A small motor drives a wheel that pinches a ball. This part holds the motor's rear end; the frame already holds the front.

Datum: the frame's seat plane and the motor's axis, with heights measured toward the motor's rear.

- Seat: two 6 mm bosses, 16.5 mm either side of the axis, for 2.9 mm tapping screws.
- Motor: 20.1 mm across, with two flats 15.1 mm apart. The flats lie parallel to the line through the two screws. The rear face is 13.5 mm above the seat.
- Rear bearing boss: 10 mm across, 2.3 mm long.
- Two terminals stand out 2.5 mm from one flat, 2 mm short of the rear face.

The ball pushes with 5.3 N across the flats, 9.5 mm in front of the 25 mm long motor, so the rear end sees 2 N sideways. It must not wander, or the gap between the wheels opens. A press tool has to reach the shaft's rear end after fitting. We use 40,000 a year.

What matters is a close grip on the bearing boss, square to the seat. The clamp is an ABS injection moulding shaped like a hat: two ears on the seat, two legs past the motor's round sides, and a roof on its rear face. All of it is about 2 mm thick.

The roof has a hole of 10.05 mm, held to ±0.05 mm, so the boss has at most 0.1 mm of play. A 0.4 mm chamfer leads it in. The boss takes the 2 N sideways, so the legs needn't touch the can, and they clear it by 0.3 mm. The hole goes right through, which leaves the shaft's end bare for the press tool.

The clamp is open on the two sides where the motor has its flats. The terminals pass out there, and the mould closes straight through with no slide. Its ears have plain 3.2 mm holes for the screws.

CAD program (CadQuery, mm):

```python
"""Motor clamp."""

import cadquery as cq

THIN_WALL = 2.0
DRAFT = 1.0
CLEAR_D = 3.2
CUP_DEPTH = 7.5
MOTOR_D = 20.1
MOTOR_FLATS = 15.1
MOTOR_LENGTH = 25
MOTOR_TAIL_D = 10
MOTOR_FACE, CLAMP_SEAT, CLAMP_SCREW_X = CUP_DEPTH + THIN_WALL, 21, 16.5
MOTOR_SEAT_PLAY, MOTOR_SEAT_CHAMFER = 0.05, 0.4  # frame and clamp hold each motor by its two bearing bosses, so that the ball can't push the wheels apart

roof, inner, ear = MOTOR_FACE + MOTOR_LENGTH - CLAMP_SEAT, MOTOR_D / 2 + 0.3, CLAMP_SCREW_X + 4
hat = [(inner, roof), (inner + 0.4, 0), (ear, 0), (ear, THIN_WALL), (inner + 2.3, THIN_WALL), (inner + 1.9, roof + THIN_WALL)]

envelope = (
    cq.Workplane("XY")
    .sketch()
    .rect(2 * ear - 0.2, MOTOR_FLATS + 0.6)
    .vertices()
    .fillet(3)
    .finalize()
    .extrude(roof + 3, taper=DRAFT)
)

clamp = (
    cq.Workplane("XZ", origin=(0, MOTOR_FLATS, 0))
    .polyline(hat + [(-x, z) for x, z in reversed(hat)])
    .close()
    .extrude(2 * MOTOR_FLATS)
    .edges("|Y and >Z")
    .fillet(1.5)
    .edges("|Y")
    .edges(cq.selectors.BoxSelector((1 - ear, -1, THIN_WALL - 0.1), (ear - 1, 1, THIN_WALL + 0.1)))
    .fillet(0.4)
    .intersect(envelope)
)

screw_holes = (
    cq.Workplane("XY")
    .pushPoints([(-CLAMP_SCREW_X, 0), (CLAMP_SCREW_X, 0)])
    .circle(CLEAR_D / 2)
    .extrude(THIN_WALL)
)
# the motor's rear bearing
bearing_seat = (
    cq.Workplane("XY", origin=(0, 0, roof))
    .circle((MOTOR_TAIL_D + MOTOR_SEAT_PLAY) / 2)
    .extrude(THIN_WALL)
)

result = (
    clamp.cut(screw_holes)
    .cut(bearing_seat)
    .edges("%CIRCLE")
    .edges(cq.selectors.NearestToPointSelector((0, 0, roof)))
    .chamfer(MOTOR_SEAT_CHAMFER)
)
```
